The body of a microscope probe is open at the top, and this part closes it. Sizes count from the body's top rim and from the vertical carriage behind it. The rim is 54 mm wide and 52 mm deep. The opening is 34 mm wide and 32 mm deep with 5.5 mm corner radii, centred 28 mm in front of the carriage. Thin leads cross it 13 mm below the rim. An M3 thread passes through the body's front wall in the middle, 5 mm below the rim. The part should also cover the carriage's screw heads, which are sunk below its front face in counterbores that reach up to 20.3 mm above the rim and 26.8 mm to each side. A fixed bracket leaves 31 mm of height. The head moves vertically, and the part is removed by hand for service. Ten a year.

Ten a year is too few for a moulding or a formed shell, so the hood is milled from an aluminium block and painted white. It is solid, which saves hollowing it out but makes it weigh about 190 g.

A spigot 9 mm deep fits the opening with 0.05 mm at each side and places the hood without dowels. A coat of paint can fill that gap, so the spigot is masked and stays bare. It ends 4 mm above the leads. A set screw in the body's front wall enters a 3.1 mm hole in the spigot by about 2 mm, so four turns of a key free the hood. The head is lowered first, to give the spigot room to lift out.

Its base is 54 x 51.7 mm: as wide as the rim, which just spans the carriage's screws, and 0.3 mm short of the carriage at the back. With no gap there, paint or a milling error of more than 0.05 mm would keep the spigot out of the opening. At the back it is 28 mm high: above those screws and 3 mm below the bracket. From 18 mm in front of the carriage it slopes down to 8 mm, which takes off about 50 g. The front has a small notch, 10 mm wide and 4 mm deep.

The model, in CadQuery:

```python
"""Probe hood."""

import cadquery as cq

PROBE_W = 54
PROBE_D = 52
PROBE_T = 44
PROBE_ROOM = (34, 32, 5.5)
PROBE_ROOM_Y = -28
SPIGOT_T, HOOD_SCREW_Z, HOOD_SCREW_TIP = 9, 39, 10  # the hood's spigot in the body
HOOD_T, HOOD_FLAT, HOOD_BROW, HOOD_NOTCH = 28, 18, 8, (10, 4, 4, 2.2)
HOOD_BACK = 0.3  # gap to the carriage, for paint and milling errors

room_w, room_d, room_corner = PROBE_ROOM
gap = 0.05
width, depth, floor, corner = HOOD_NOTCH

hood = (
    cq.Workplane("YZ")
    .polyline([(-HOOD_BACK, 0), (-HOOD_BACK, HOOD_T), (-HOOD_FLAT, HOOD_T), (-PROBE_D, HOOD_BROW), (-PROBE_D, 0)])
    .close()
    .extrude(PROBE_W / 2, both=True)
)
spigot = (
    cq.Workplane("XY")
    .center(0, PROBE_ROOM_Y)
    .rect(room_w - 2 * gap, room_d - 2 * gap)
    .extrude(-SPIGOT_T)
    .edges("|Z")
    .fillet(room_corner - gap)
)
front = cq.Workplane("XZ", origin=(0, -PROBE_D, 0))
notch = (
    front.center(0, floor + width / 2)
    .rect(width, width)
    .extrude(-depth)
    .edges("|Y")
    .fillet(corner)
)
screw = (
    cq.Workplane("XZ", origin=(0, -PROBE_D, HOOD_SCREW_Z - PROBE_T))
    .circle(3.1 / 2)
    .extrude(-HOOD_SCREW_TIP)
)

result = hood.union(spigot).cut(notch).cut(screw)
```
